- Joins a flange motor to a gear case and holds the input shaft's bearing and seal.
- Datum: the case's rear face; plus is toward the motor.
- Case: 230 mm spigot bore, six M12 threads on a 264 mm circle, the first 30° from level.
- Motor face at +106: pilot 266.7 mm, four 1/2-13 threads on 228.6 mm, 45° from level; weight 1.8 kN, 330 mm behind that face.
- Ball bearing 110 x 27 from -95 to -68, loaded with 4.3 kN radially and 0.7 kN endwise, both ways.
- Seal 75 x 95 x 10, outer face at -52, pressed in from the motor side.
- A 152 mm wheel, its axis 116 mm off, ends at -113; its 62 mm hub ends at -99.
- Leaked oil must not reach the motor.
- Needed: 600 a year; removable on site.

Bearing, seal and motor recess should run true to one another, so one grey iron sand casting carries all three and they are turned on one axis. A ring core forms the waist between the flanges.

The waist is 144 mm outside and 116 mm inside. The motor's weight bends it with about 0.75 kN m, which is 4 to 5 MPa. The snout reaches forward to -105, so it passes 8 mm behind the wheel, and at 136 mm diameter it clears the wheel's hub.

A rear shoulder and a circlip groove hold the bearing both ways. There is 68 mm between the flanges, so the case bolts go in from the side. Notches in the bell give a spanner room on the motor's bolts. A 6 mm hole in the underside drains a leaking seal, and two M12 threads let bolts jack the joint apart.

The part in build123d (millimetres):

```python
"""Motor adapter. z runs toward the motor, with the case's rear face at z = 313; y points up."""

import math
from build123d import *

STOCK = 3
EDGE = 0.4
REAR = 313
COVER_D = 300
BOLT_D = 12
BOLT_HOLE = 13.5
SPIGOT_L = 6
PLAY = 0.04
PILOT_D, PILOT_L, MOTOR_CIRCLE, MOTOR_HOLE, MOTOR_SEAT = 266.7, 5, 228.6, 14.3, 419
FLANGE_D, FLANGE_X, BELL_D, NOTCH_D, NOTCH_X, ADAPTER_D, ADAPTER_T = 288, 397, 238, 36, 405, 298, 16
ADAPTER_CIRCLE, ADAPTER_BOLTS, ADAPTER_SPIGOT = 264, 6, 230
SNOUT_X, SNOUT_D, WAIST_D, WAIST_X, BARREL_D = 208, 136, 144, 366, 116
WEEP_D, WEEP_X = 6, 348  # drains a leaking seal before the oil reaches the motor
CAGE = 3
IN_FRONT = (50, 110, 27)  # ISO 15: 6310. The input shaft is a quill: the motor's shaft carries its rear end
IN_FRONT_X = 218
IN_SEAL = (75, 95, 10)
SEAL_IN = 1
IN_SEAL_X = 262
BORE_CLIP = (114, 4, 4.15)
UP = (Align.CENTER, Align.CENTER, Align.MIN)


def polar(d, angle):
    return d / 2 * math.cos(math.radians(angle)), d / 2 * math.sin(math.radians(angle))


ADAPTER_HOLES = [polar(ADAPTER_CIRCLE, (k + 0.5) * 360 / ADAPTER_BOLTS) for k in range(ADAPTER_BOLTS)]
PRY_SLOTS, JACK_HOLES = ([polar(d, a) for a in (0, 180)] for d in (COVER_D + 4, ADAPTER_CIRCLE))
MOTOR_HOLES = [polar(MOTOR_CIRCLE, 45 + 90 * k) for k in range(4)]
CLIP_X, IN_RING = IN_FRONT_X - BORE_CLIP[2], IN_FRONT_X + IN_FRONT[2]


def rounded(points):
    """A face from corners (u, v) or (u, v, radius)."""
    with BuildSketch() as face:
        with BuildLine():
            Polyline([p[:2] for p in points], close=True)
        make_face()
        for p in points:
            if len(p) > 2:
                fillet(face.vertices().sort_by_distance((*p[:2], 0))[0], p[2])
    return face.sketch


def turned(profile):
    """A body of revolution about z from corners (diameter, z) or (diameter, z, radius)."""
    with BuildPart() as body:
        with BuildSketch(Plane.XZ):
            add(rounded([(d / 2, *rest) for d, *rest in profile]))
        revolve(axis=Axis.Z)
    return body.part


def countersink(d, size=EDGE):
    """Breaks the mouth of a hole that goes down from z = 0."""
    return turned([(0, 0), (d + 2 * size, 0), (0, -d / 2 - size)])


def seal_seat(seal, face, step, way=1):
    """A seal's bore, from its lead-in to the shoulder behind it."""
    floor = face + way * (SEAL_IN + seal[2])
    return [(seal[1] + 1.2, face), (seal[1], face + way), (seal[1], floor), (seal[1] - step, floor)]


MOTOR_FACE, BOLT_FACE = MOTOR_SEAT + PILOT_L, REAR + ADAPTER_T
ADAPTER_OUTSIDE = [(ADAPTER_SPIGOT - 2, REAR - SPIGOT_L), (ADAPTER_SPIGOT - PLAY, REAR - SPIGOT_L + 1), (ADAPTER_SPIGOT - PLAY, REAR),  # spigot
                   (ADAPTER_D - 2, REAR), (ADAPTER_D, REAR + 1), (ADAPTER_D, BOLT_FACE - 1), (ADAPTER_D - 2, BOLT_FACE),  # housing flange
                   (ADAPTER_CIRCLE - 34, BOLT_FACE), (ADAPTER_CIRCLE - 44, BOLT_FACE + 5), (ADAPTER_CIRCLE - 44, BOLT_FACE + 10),  # bolt seats
                   (FLANGE_D - 6, BOLT_FACE + 10), (FLANGE_D - 6, FLANGE_X), (FLANGE_D, FLANGE_X + 3),  # motor flange
                   (FLANGE_D, MOTOR_FACE - 1), (FLANGE_D - 2, MOTOR_FACE)]
RIB_D = IN_SEAL[1] - 6  # between bearing and seal
MOUTH_D = MOTOR_CIRCLE - 50  # of the bell, where it opens into the motor's seat
ADAPTER_BORE = [(IN_FRONT[1] + 2, SNOUT_X), (IN_FRONT[1], SNOUT_X + 1), (IN_FRONT[1], IN_RING),  # bearing seat, open to the first mesh's splash
                (IN_FRONT[1] - 14, IN_RING), (IN_FRONT[1] - 14, IN_RING + CAGE), (RIB_D, IN_RING + CAGE),
                *seal_seat(IN_SEAL, IN_SEAL_X, IN_SEAL[1] - RIB_D, -1)[::-1], (IN_SEAL[1] + 10, IN_SEAL_X),
                (IN_SEAL[1] + 10, MOTOR_SEAT - 3), (MOUTH_D - 4, MOTOR_SEAT - 3), (MOUTH_D + 2, MOTOR_SEAT),  # chamfer on the bell's mouth
                (PILOT_D + PLAY, MOTOR_SEAT), (PILOT_D + PLAY, MOTOR_FACE - 1), (PILOT_D + 2, MOTOR_FACE)]  # motor's recess
CLIP_GROOVE = [(IN_FRONT[1] - 2, CLIP_X), (BORE_CLIP[0], CLIP_X), (BORE_CLIP[0], IN_FRONT_X), (IN_FRONT[1] - 2, IN_FRONT_X)]


def adapter_casting():
    """With stock on both flanges and in the bore. The waist between the flanges is formed by a ring core."""
    nose, spigot, joint, seat, end = SNOUT_X - STOCK, REAR - SPIGOT_L - STOCK, REAR - STOCK, BOLT_FACE + STOCK, MOTOR_FACE + STOCK
    bore, rib = IN_FRONT[1] - 2 * STOCK, RIB_D - 2 * STOCK
    with BuildPart() as adapter:
        add(turned([(bore, nose), (SNOUT_D, nose, 4), (WAIST_D, spigot + 7, 8), (ADAPTER_SPIGOT - 30, spigot + 7, 3), (ADAPTER_SPIGOT - 24, spigot),
                    (ADAPTER_SPIGOT + 2 * STOCK, spigot), (ADAPTER_SPIGOT + 2 * STOCK + 1, joint), (ADAPTER_D + 2 * STOCK, joint), (ADAPTER_D + 2 * STOCK + 1, seat),
                    (ADAPTER_CIRCLE - 44, seat), (ADAPTER_CIRCLE - 56, seat - 5, 5), (WAIST_D, seat - 5, 10), (WAIST_D, WAIST_X, 15), (BELL_D, FLANGE_X),
                    (FLANGE_D + 2 * STOCK + 1.5, FLANGE_X), (FLANGE_D + 2 * STOCK, end), (PILOT_D - 2 * STOCK, end), (PILOT_D - 2 * STOCK - 1, MOTOR_SEAT + STOCK),
                    (MOUTH_D, MOTOR_SEAT + STOCK), (MOUTH_D - 6, FLANGE_X + 3, 10), (BARREL_D, WAIST_X + 12, 10),
                    (BARREL_D, IN_SEAL_X + STOCK, 4), (rib, IN_SEAL_X + STOCK), (rib, IN_RING - STOCK), (bore, IN_RING - STOCK)]))
        with BuildSketch(Plane.XY.offset(NOTCH_X)):  # room for a socket or ring spanner on the motor's bolts
            with Locations(*MOTOR_HOLES):
                Circle(NOTCH_D / 2)
        extrude(amount=-30, mode=Mode.SUBTRACT)
    return adapter.part


with BuildPart() as adapter:
    add(adapter_casting())
    add(turned([*ADAPTER_BORE, *ADAPTER_OUTSIDE[::-1], (ADAPTER_SPIGOT - 40, REAR - SPIGOT_L), (ADAPTER_SPIGOT - 40, SNOUT_X)]), mode=Mode.INTERSECT)
    add(turned(CLIP_GROOVE), mode=Mode.SUBTRACT)
    for holes, d, start in ((ADAPTER_HOLES, BOLT_HOLE, REAR), (MOTOR_HOLES, MOTOR_HOLE, NOTCH_X),
                            (JACK_HOLES, BOLT_D, REAR)):  # two of its own bolts jack the adapter off in these threads
        with Locations(*[(*at, start) for at in holes]):
            Cylinder(d / 2, 25, align=UP, mode=Mode.SUBTRACT)
        with Locations(*[Pos(*at, REAR) * Rot(180, 0, 0) if start == REAR else Pos(*at, MOTOR_SEAT) for at in holes]):
            add(countersink(d), mode=Mode.SUBTRACT)
    with Locations(Pos(0, 0, WEEP_X) * Rot(90, 0, 0)):
        Cylinder(WEEP_D / 2, WAIST_D, align=UP, mode=Mode.SUBTRACT)

result = adapter.part
```
